A laser scanner's sample bed holds a 296 mm square, 4 mm glass over a 250 mm field, parallel to the scan within 0.1 mm, and takes 50 N from a fingertip. From the field's centre (x/y, mm) it meets posts for M8 at ±178/−229 and ±178/261; hinge blocks centred at x −112, −32, 48 and 128, each with M5 threads at y 233 and, 18 either side, 245.5; a scale frame's M4 screws at ±153/±153; deck screws, M4, at −211/−231, −211/−1, −211/177, 231/−1, 231/177, 0/206, −145/−230 and 232/−230; the deck's sill, 340 x 346 outside, 318 x 324 inside, 5.2 below the top with 1.5 play; and an M12 x 1 switch at −203/−249. Under the glass lies 1 mm of silicone, over it 2.2 mm of foam; the lens drive passes 14.5 mm below the top, buffer may be spilled, and 250 are made yearly.

Glass, deck, lid hinges and posts all meet here, so they share one plate of 6061-T6, 470 x 544 x 10 mm. It is milled, so the glass gets a true seat, and anodised against spilled buffer. At 10 mm thick it clears the lens drive by 4.5 mm.

The glass lies in a rebate 297 mm square, with 0.5 mm free all round. Its depth of 7.2 mm adds up pad, glass and squeezed foam: 1 + 4 + 2.2. The 284 mm window leaves 17 mm beyond the field on every side.

The ledge under the glass is 6.5 mm wide and 2.8 mm thick. If all 50 N fell on 20 mm of its edge, it would see 50 × 6.5/(20 × 2.8²/6) = 12 MPa.

A groove 5.2 mm deep takes the deck's sill with 1.5 mm of play on each side. The land left between groove and rebate, 9 mm at its narrowest, carries the scale frame and its screws. The post screws are countersunk, so the deck lies flat over them.

The model, in CadQuery:

```python
"""Bed plate. The field's centre lies at x = 123, y = 299; the top face is z = 0."""

import cadquery as cq

PITCH = {4: 0.7}  # metric coarse threads
CLEAR = {5: 5.5, 8: 9}  # their clearance holes
SINK = 2.24  # countersunk head over thread diameter, ISO 10642


def grid(xs, ys):
    return [(x, y) for x in xs for y in ys]


def about(middle, half):
    return middle - half, middle + half


def row(middle, pitch, count):
    return [middle + pitch * (k - (count - 1) / 2) for k in range(count)]


def shifted(points, x, y):
    return [(p[0] + x, p[1] + y) for p in points]


def panel(xs, ys, radius, depth):
    """A rounded plate between the given edges, down from the top face."""
    return (
        cq.Workplane("XY", origin=(sum(xs) / 2, sum(ys) / 2, 0))
        .rect(max(xs) - min(xs), max(ys) - min(ys))
        .extrude(-depth)
        .edges("|Z")
        .fillet(radius)
    )


HALF = 375
HOOD_X = -115
CAST_PLAY = 1.5
GRIP_SCREWS = grid((-22, 355), (69,))
DECK_SCREWS = grid((-88,), (68, 298, 476)) + grid((354,), (298, 476)) + [(123, 505)]
BED_X, BED_Y = 123, 299
RIM = (340, 346)
RIM_R = 16
RIM_W = 6
SILL_W = 5
SILL_T = 3
WINDOW = 284
WINDOW_R = 6
SCALE_SCREW = 153
GLASS, GLASS_T, GLASS_R = 296, 4, 5
PAD_T = 1
SEAL_SET = 2.2
REBATE, REBATE_R, REBATE_DEPTH = GLASS + 1, GLASS_R + 1, PAD_T + GLASS_T + SEAL_SET
GUTTER, GUTTER_DEPTH = (CAST_PLAY, -RIM_W - SILL_W - CAST_PLAY), SEAL_SET + SILL_T
LID_X = (HOOD_X + 2, HALF)
LID_MID = sum(LID_X) / 2
PIVOT_Y = 533
SWITCH_AT = (-80, 50)
SWITCH_D = 12
HINGES = row(LID_MID, 80, 4)
KNUCKLE = 6.5
BLOCK_T = 10
BLOCK_FEET = grid(about(0, 18), (KNUCKLE + BLOCK_T / 2,)) + [(0, -1)]
POSTS = grid(about(BED_X, 178), (70, 560))
PLATE_T = 10
PLATE_R = 8
PLATE_THREAD = 9
SCALE_THREAD = 7
BED_PLATE_X, BED_PLATE_Y = (-104, 366), (36, 580)


def rim_panel(out, depth):
    """A plate whose outline lies so far outside the bed's rim."""
    return panel(about(BED_X, RIM[0] / 2 + out), about(BED_Y, RIM[1] / 2 + out), RIM_R + out, depth)


def blind_tap(body, points, d, depth):
    """Threads down from the top face, with their tap drill two pitches deeper."""
    top = cq.Workplane("XY")
    return (
        body.copyWorkplane(top)
        .pushPoints(points)
        .hole(d, depth)
        .copyWorkplane(top)
        .pushPoints(points)
        .hole(d - PITCH[d], depth + 2 * PITCH[d])
    )


window = panel(about(BED_X, WINDOW / 2), about(BED_Y, WINDOW / 2), WINDOW_R, PLATE_T)
rebate = panel(about(BED_X, REBATE / 2), about(BED_Y, REBATE / 2), REBATE_R, REBATE_DEPTH)
gutter = rim_panel(GUTTER[0], GUTTER_DEPTH).cut(rim_panel(GUTTER[1], GUTTER_DEPTH))

plate = panel(BED_PLATE_X, BED_PLATE_Y, PLATE_R, PLATE_T).cut(window).cut(rebate).cut(gutter)

# deck and scale
plate = blind_tap(plate, DECK_SCREWS + GRIP_SCREWS, 4, PLATE_THREAD)
plate = blind_tap(plate, grid(about(BED_X, SCALE_SCREW), about(BED_Y, SCALE_SCREW)), 4, SCALE_THREAD)

# hinges, posts and switch
plate = (
    plate.copyWorkplane(cq.Workplane("XY"))
    .pushPoints([p for x in HINGES for p in shifted(BLOCK_FEET, x, PIVOT_Y)])
    .hole(CLEAR[5])
    .copyWorkplane(cq.Workplane("XY"))
    .pushPoints(POSTS)
    .cskHole(CLEAR[8], 8 * SINK, 90)
    .copyWorkplane(cq.Workplane("XY"))
    .pushPoints([SWITCH_AT])
    .hole(SWITCH_D)
)

result = plate
```
